The filler of a drone's 15-litre spray tank needs a cap that a worker can open with wet gloves, many times a day. From the neck's top face down, the neck has a 104 × 4 mm outside thread, 19 mm long, round an 86 mm mouth. A soft ring gasket, 3 mm thick and 104 mm across, lies on that face and must be pressed to 2.1 mm. A bought vent plug snaps into an 8 mm hole through a wall of 3 mm; its flange is 20 mm wide, and it has to open inside the mouth. The liquid splashes against the cap with about 0.03 bar. It meets pesticides, sun and wash water. 300 a year.

Polypropylene stands up to the chemicals and moulds well. The plain kind turns brittle in the sun, so it must be a UV-stabilised grade. An inside thread would call for an unscrewing core, too much tool for 300 a year, so the mould opens straight and the thread is cut afterwards on a lathe. The program draws the bore at the thread's full 104 mm. The mould must leave it at 99.5 mm, so that there is material for the thread, and the lathe also turns the recess above it.

The top is 3 mm thick, as the vent plug asks. The skirt reaches 21 mm below the gasket's seat, with 3 mm of wall outside the 104 mm thread. The thread ends 5 mm short of the seat. That leaves a plain recess which keeps the 3 mm gasket in the cap when it comes off, and still gives about four turns on the neck.

For wet gloves there are 24 rounded ribs, standing 0.9 mm out from a 110 mm body. Ribs and body taper slightly upwards, so that the cap leaves the mould, and the top edge is rounded to 3 mm.

The vent hole is 30 mm off centre, well inside the 86 mm mouth. The top also carries a low ring and two small studs.

CAD program (build123d, mm):

```python
"""Tank cap."""

from build123d import *

NECK_D = 104
LID_D = 110
LID_H = 24
LID_WALL = 3
LID_RIBS = 24
LID_VENT_X = -30
LID_VENT_D = 8
LID_RIB_R, LID_RIB_H, LID_BEAD_D, LID_BEAD_W, LID_BEAD_H, LID_STUD_D, LID_STUD_H = 5, 0.9, 96, 3, 0.8, 4, 2.5
UP = (Align.CENTER, Align.CENTER, Align.MIN)
DOWN = (Align.CENTER, Align.CENTER, Align.MAX)
CUT = Mode.SUBTRACT


def half_section(*points):
    """The outline (radius, height) of a turned body."""
    with BuildSketch(Plane.XZ) as sketch:
        with BuildLine():
            Polyline(*points, close=True)
        make_face()
    return sketch.sketch


def lid_body():
    """The cap's ribbed outside; the gasket's seat is at z = 0."""
    with BuildPart() as body:
        with Locations((0, 0, LID_WALL - LID_H)):
            Cone(LID_D / 2, LID_D / 2 - 0.25, LID_H, align=UP)
        fillet(body.edges().sort_by(Axis.Z)[-1], 3)
        with Locations((0, 0, LID_WALL - LID_H)):
            with PolarLocations(LID_D / 2 + LID_RIB_H - LID_RIB_R, LID_RIBS):
                Cone(LID_RIB_R, LID_RIB_R - 0.25, LID_H - 5, align=UP)
        with Locations((0, 0, LID_WALL)):
            add(revolve(half_section(*[(LID_BEAD_D / 2 + s * (LID_BEAD_W / 2 - z), z) for s, z in ((-1, 0), (1, 0), (1, LID_BEAD_H), (-1, LID_BEAD_H))]), mode=Mode.PRIVATE))
            Cone(LID_STUD_D / 2, LID_STUD_D / 2 - LID_BEAD_H, LID_BEAD_H, align=UP)
            with Locations((-LID_VENT_X, 0)):
                Cone(LID_STUD_D / 2, LID_STUD_D / 2 - 0.2, LID_STUD_H, align=UP)
    return body.part


with BuildPart() as cap:
    add(lid_body())
    Cylinder(NECK_D / 2, LID_H, align=DOWN, mode=CUT)  # thread 104 x 4
    with Locations((LID_VENT_X, 0, 0)):
        Hole(LID_VENT_D / 2)

result = cap.part
```
